- Cushions a hand-pushed trolley at the end of a crane's track.
- Datum: the axis of a bolt that crosses the track at mid height.
- On the bolt sits a steel spacer, 16 mm in diameter and 55 long, which the bumper surrounds. The bolt clamps the track's walls onto the spacer and must not squeeze the bumper.
- Track: 55.5 mm square inside, with 6 mm corner radii. The bumper slides in from the open end, the inner one along the whole track.
- The trolley strikes with the upright edge of a 10 mm thick plate, and must first touch the bumper at least 55 mm from the bolt's axis.
- Impact: a trolley of about 3 kg at up to 1 m/s, with up to 227 kg swinging freely below it.
- 1,600 a year, indoors.

Natural rubber takes repeated knocks and springs back, and a compression mould is cheap enough for this number. The block is 54 mm wide: 1 mm less than the spacer, so the bolt leaves it free, and 1.5 mm less than the track, so it slides in. Its height of 42 mm keeps it clear of the track's corner radii.

The rounded nose reaches 64 mm from the bolt. A solid nose would be stiff and slow to cure, so a slot 34 × 20 mm runs through it from side to side. That leaves 11 mm of rubber at the nose, above, below and next to the spacer; the nose can fold inward before it goes solid. Behind the spacer there are 13 mm.

How much of a full-speed knock it absorbs is still to be tested.

The model, in FreeCAD:

```python
"""Bumper. The bolt lies along z; the cored nose points to -x."""

import FreeCAD as App
import Part
from FreeCAD import Vector

BUMPER_NOSE, BUMPER_W, BUMPER_H, BUMPER_WALL = 64, 54, 42, 11  # narrower than its spacer, to slide the length of the track
SPACER_D = 16

nose = BUMPER_H / 2 - BUMPER_NOSE
core = BUMPER_H - 2 * BUMPER_WALL


def slot(x1, x2, width):
    """A slot along x with its end arcs centred on x1 < x2, as wide as the bumper in z."""
    r = width / 2
    z = -BUMPER_W / 2
    edges = [
        Part.LineSegment(Vector(x1, -r, z), Vector(x2, -r, z)).toShape(),
        Part.Arc(Vector(x2, -r, z), Vector(x2 + r, 0, z), Vector(x2, r, z)).toShape(),
        Part.LineSegment(Vector(x2, r, z), Vector(x1, r, z)).toShape(),
        Part.Arc(Vector(x1, r, z), Vector(x1 - r, 0, z), Vector(x1, -r, z)).toShape(),
    ]
    return Part.Face(Part.Wire(edges)).extrude(Vector(0, 0, BUMPER_W))


bumper = slot(nose, 0, BUMPER_H)
bumper = bumper.cut(Part.makeCylinder(SPACER_D / 2, BUMPER_W, Vector(0, 0, -BUMPER_W / 2)))
bumper = bumper.cut(slot(nose, -(BUMPER_H + SPACER_D) / 2, core))

result = bumper
Part.show(result)
```
